With this small lever, fingers snug a clamp bolt while an angle is being set; a spanner does the final tightening.

- Fits a bolt head 15.875 across flats, with an M6 thread right through from flat to flat, square to the bolt's axis.
- The bolt's axis lies 22 mm above a machine's table. The lever must pass over that surface in a full turn.
- Finger push: up to 50 N at the outer end.
- Must not work loose in use or stand out of the far flat.
- Oil and chips. Quantity: 2,000 a year.

The machine's table sets the length. From the bolt's axis to the flat is 7.9 mm, and 13 mm of bar beyond it reaches 20.9. With its end chamfered, the bar sweeps past the surface with 0.8 mm to spare.

It is turned in one piece from free-cutting steel. The grip is 7.5 across, and its shoulder tightens against the flat, which keeps the thread from working loose. The M6 end is 12 long and so stays 3.9 mm inside the far flat.

A neck 4.6 across and 2 long lets the threading tool run out and the shoulder seat fully. It is also the weakest section: 50 N x 13 mm bends it to 68 MPa, which this steel carries easily.

CAD program (OpenSCAD, mm):

```openscad
// Lock bar.

$fn = 96;

BAR_D = 7.5;
BAR_L = 13;
BAR_IN = 12;

// A solid of revolution about z from [diameter, z] corners.
module turned(outline) {
    rotate_extrude()
        polygon([for (p = outline) [p[0] / 2, p[1]]]);
}

bar_outline = [
    [4.6, -BAR_IN],
    [6, 0.7 - BAR_IN],
    [6, -2],
    [4.6, -2],
    [4.6, 0],
    [BAR_D, 0],
    [BAR_D, BAR_L - 0.5],
    [BAR_D - 1, BAR_L]
];  // M6

turned(concat([[0, -BAR_IN]], bar_outline, [[0, BAR_L]]));
```
